- Front of a 19 kg battery control box, 150 high. Datum: bottom edge, middle; (x, z).
- Rack posts: M6 holes 474 apart, or 465.1 in other racks; rows 57.15 apart about mid-height. The screws also earth the panel.
- Tray behind: 436.8 wide, flanges 22 wide at both sides; floor top z 1.5, lid underside z 148.8.
- Handles, M4 from behind: x ±208, z 24 and 126.
- Four power sockets, 18 body, four M3 screws on a 22 square, put in from the front: (-160, 47), (-106, 47), (109, 108), (160, 108). Plugs pull with 50 N.
- Screen body 110 × 72: (-138, 104). Breaker nose 45 × 81: (-16, 89).
- Two lamps and a button, M16: x 67, z 126, 90, 56.
- USB 20 × 13: (67, 26), M3 screws 29 apart. Signal port 26 × 14.6: (164, 49).
- Spare bonding point, M4: (184, 133).
- 3,000 a year.

With so many openings the plate loses stiffness just where plugs are pulled. I use 1.9 mm DC01 and fold its upper and lower edges back by 12 mm. These returns are 389 mm wide, so they pass between the tray's flanges, and they lie just above its floor and just under the lid.

The panel is 494 mm wide. Each ear slot is 13.5 × 7.5 mm, centred between the two column spacings, so it takes screws at 465.1 or 474 mm.

The socket screws come from the front with no nuts behind. Their holes are drawn into collars and tapped, which gives M3 more thread than the bare sheet. One M4 collar sits at the top right. The windows for screen, USB and signal port have 0.4 mm of play, the breaker's 1 mm. The handles' screws pass through 4.5 mm holes and clamp the panel to the tray's flanges.

For 3,000 a year a turret punch makes all holes and collars with standard tools, and a brake folds the returns. The ears and the M4 bonding point are masked from the powder, for earthing.

The part in CadQuery (millimetres):

```python
"""Box panel."""

import cadquery as cq

THIN = 1.21
THICK = 1.9
CLEAR = {3: 3.4, 4: 4.5, 6: 6.6}
COLLAR_H = {3: 1.3, 4: 1.5, 6: 1.9}
CASE_W = 440
BOX_H = 150
LID_PLAY = 0.4  # a side, in bare metal
TRAY_W = CASE_W - 2 * (THIN + LID_PLAY)
TRAY_FLANGE = 22
RETURN_D, RETURN_INSET, RETURN_R, RETURN_RELIEF = 12, 2, 1, 2  # the panels' upper and lower edges are folded back
RETURN_W = TRAY_W - 2 * (TRAY_FLANGE + RETURN_RELIEF)
PANEL_W, FACE = 494, -THICK
EAR_COLUMNS, EAR_COLUMNS_19IN, EAR_ROWS, EAR_SLOT = 474, 465.1, 57.15, (13.5, 7.5)  # the slots also take an IEC 60297 19 inch rack, 3U
HANDLE_X = 208
HANDLE_SPAN = 102
MINUS_X, PLUS_X = -160, -106
FLANGE_PITCH = 22
SOCKET_HOLE = 18.5
SCREEN_AT = (-138, 104)
SCREEN_BODY = (110, 72)
BREAKER_X = -16
BREAKER_Z = 89
BREAKER_POLE = 27
BREAKER_NOSE = 45
CONTROLS_X, YELLOW_Z, RED_Z, BUTTON_Z, USB_Z = 67, 126, 90, 56, 26
DEVICE_HOLE = 16.2
USB_PORT, USB_PITCH = (20, 13), 29
BOX_SIGNAL_BODY = (26, 14.6)
BATTERY_Z, INVERTER_Z = 47, 108
BOX_SOCKETS = {"B-": (MINUS_X, BATTERY_Z), "B+": (PLUS_X, BATTERY_Z), "P-": (109, INVERTER_Z), "P+": (160, INVERTER_Z)}
BOX_SIGNAL_AT, BOX_BOND_AT = (164, 49), (184, 133)


def span(size, middle=0):
    return middle - size / 2, middle + size / 2


def holes(points, d):
    """Cutters for round holes through the plate."""
    return cq.Workplane("XZ").pushPoints(points).circle(d / 2).extrude(THICK)


def window(at, size, r, play=0):
    """Cutter for a rectangular window through the plate."""
    return (
        cq.Workplane("XZ")
        .center(*at)
        .rect(size[0] + play, size[1] + play)
        .extrude(THICK)
        .edges("|Y")
        .fillet(r)
    )


def collars(body, points, thread):
    """Extruded, tapped holes; the collars stand on the back of the plate."""
    height = THICK + COLLAR_H[thread]
    spots = cq.Workplane("XZ", origin=(0, FACE, 0)).pushPoints(points)
    bosses = spots.circle((thread + THICK) / 2).extrude(-height)
    bores = (
        cq.Workplane("XZ", origin=(0, FACE, 0))
        .pushPoints(points)
        .circle(thread / 2)
        .extrude(-height)
    )
    return body.union(bosses).cut(bores)


def folded_return(sill, relief):
    """The lower edge of the plate, folded back; its underside lies on z = sill."""
    outside = RETURN_R + THICK
    return (
        cq.Workplane("YZ")
        .moveTo(FACE, relief)
        .lineTo(FACE, sill + outside)
        .tangentArcPoint((outside, -outside))
        .lineTo(RETURN_D, sill)
        .lineTo(RETURN_D, sill + THICK)
        .lineTo(RETURN_R, sill + THICK)
        .tangentArcPoint((-RETURN_R, RETURN_R))
        .lineTo(0, relief)
        .close()
        .extrude(RETURN_W / 2, both=True)
    )


def handle_spots(height):
    return [(x, z) for x in (-HANDLE_X, HANDLE_X) for z in span(HANDLE_SPAN, height / 2)]


FLANGE_SCREWS = [(x, z) for x in span(FLANGE_PITCH) for z in span(FLANGE_PITCH)]


def panel(height, sockets, handle_hole, sill):
    """Front plate with slotted ears, and holes for the handles and the power sockets. Its lower return lies on z = sill."""
    relief = RETURN_INSET + RETURN_R + THICK + 1
    plate = (
        cq.Workplane("XZ")
        .center(0, height / 2)
        .rect(PANEL_W, height)
        .extrude(THICK)
        .edges("|Y")
        .fillet(3)
    )
    slots = (
        cq.Workplane("XZ")
        .center(0, height / 2)
        .rarray((EAR_COLUMNS + EAR_COLUMNS_19IN) / 2, EAR_ROWS, 2, 2)
        .slot2D(*EAR_SLOT)
        .extrude(THICK)
    )
    # Two returns, over the floor and under the lid, bear the pull on the plugs
    notches = (
        cq.Workplane("XZ")
        .pushPoints([(0, 0), (0, height)])
        .rect(RETURN_W + 2 * RETURN_RELIEF, 2 * relief)
        .extrude(THICK)
    )
    lower = folded_return(sill, relief)
    upper = folded_return(RETURN_INSET, relief).mirror("XY", (0, 0, height / 2))
    body = (
        plate.cut(slots)
        .cut(notches)
        .union(lower)
        .union(upper)
        .cut(holes(handle_spots(height), handle_hole))
        .cut(holes(sockets, SOCKET_HOLE))
    )
    return collars(body, [(x + dx, z + dz) for x, z in sockets for dx, dz in FLANGE_SCREWS], 3)


piece = (
    panel(BOX_H, list(BOX_SOCKETS.values()), CLEAR[4], RETURN_INSET)
    .cut(window(SCREEN_AT, SCREEN_BODY, r=1, play=0.4))
    .cut(window((BREAKER_X, BREAKER_Z), (BREAKER_NOSE, 3 * BREAKER_POLE), r=1, play=1))
    .cut(window(BOX_SIGNAL_AT, BOX_SIGNAL_BODY, r=0.5, play=0.4))
    .cut(window((CONTROLS_X, USB_Z), USB_PORT, r=1, play=0.4))
    .cut(holes([(x, USB_Z) for x in span(USB_PITCH, CONTROLS_X)], CLEAR[3]))
    .cut(holes([(CONTROLS_X, z) for z in (YELLOW_Z, RED_Z, BUTTON_Z)], DEVICE_HOLE))
)

result = collars(piece, [BOX_BOND_AT], 4)
```
